The rover's cab needs a ceiling that hides the roof's cables and braces the two door hoops.

Take lengths from the lamp housing's rear edge at the front, and heights from the centre line of the hoops' top tubes.

- The tubes are 45 mm thick, run level from 250 to 1,080 mm, and leave 1,159 mm between them.
- The lamp housing's lower edge is 78 mm below the datum. The ceiling should come down close to it.
- The rear wall stands at 1,382 mm, and its top edge is 57 mm below the datum.
- The roof is 82 mm above the datum, with cables up to 5 mm thick in between.
- Over the seats, from 1,000 mm back, stay within 80 mm below the datum.
- Two light leads come through 261 mm back and 560 mm either side of the middle, in grommets for 10 mm holes.

The centre frame below will be cut to your underside. Helmets will bump it. Two a year.

One sheet can span the whole cab, so I use 2 mm 5052, laser cut and bent across its width at four lines with 30 mm radii.

Between the hoops the sheet lies level, with its top face on the tubes' centre line. There its side edges meet the tubes squarely for welding, and the cables keep 82 mm of room above.

At the front it slopes down 66 mm and ends behind the lamp housing, 10 mm above its lower edge. At the back it drops 60 mm and ends 3 mm before the rear wall. Its underside is then 62 mm below the datum, inside the 80 mm allowed over the seats.

The slopes also stiffen the sheet across the cab, and the centre frame halves its 1,159 mm span. Two 10 mm holes take the grommets.

The model, in CadQuery:

```python
"""Headliner. x runs back, y across from the cab's middle, z up; the lamp housing's rear edge is at x = -801, the centre line of the hoops' top tubes at z = 2152."""

import math
import cadquery as cq

BOND = 0.1
SEAM = 0.06
SIDE_Y = 870
SKIN_T = 2
INNER_Y = SIDE_Y - SKIN_T
HOOP_D = 45
HOOP_OFF = HOOP_D / 2 + BOND
HOOP_Y = INNER_Y - HOOP_OFF
HOOP_TOP_Z = 2152
KNEE_Z = 1345
TOP_Y = 584
TOP_Z = 2212
LINER_TOP = 2140
HEADLINER = [(-783, 2084, 0), (-650, 2084, 30), (-570, 2150, 30), (290, 2150, 30), (410, 2090, 30), (578, 2090, 0)]
HEADLINER_Y = HOOP_Y + (TOP_Y - HOOP_Y) * (HOOP_TOP_Z - KNEE_Z) / (TOP_Z - KNEE_Z) - HOOP_D / 2 - SEAM
DOOR_LEAD = (-540, 560)
DOOR_LEAD_D = 10

# every bend joins a level run to a sloping one, so the upper skin's corners lie SKIN_T higher
slopes = [math.atan2(b[1] - a[1], b[0] - a[0]) for a, b in zip(HEADLINER, HEADLINER[1:])]
upper = []
for (x, z, r), before, after in zip(HEADLINER, [0] + slopes, slopes + [0]):
    bend = r + math.copysign(SKIN_T, before - after) if r else 0
    upper.append((x - SKIN_T * math.tan((before + after) / 2), z + SKIN_T, bend))

outline = HEADLINER + upper[::-1]
ceiling = (
    cq.Workplane("XZ")  # sketches in x and z
    .polyline([(x, z) for x, z, r in outline])
    .close()
    .extrude(HEADLINER_Y, both=True)
)

# bends, the tightest first
for x, z, r in sorted((c for c in outline if c[2]), key=lambda c: c[2]):
    ceiling = ceiling.edges("|Y").edges(cq.selectors.NearestToPointSelector((x, 0, z))).fillet(r)

door_leads = (
    cq.Workplane("XY", origin=(0, 0, LINER_TOP))
    .pushPoints([(DOOR_LEAD[0], s * DOOR_LEAD[1]) for s in (-1, 1)])
    .circle(DOOR_LEAD_D / 2)
    .extrude(TOP_Z - LINER_TOP)
)

result = ceiling.cut(door_leads)
```
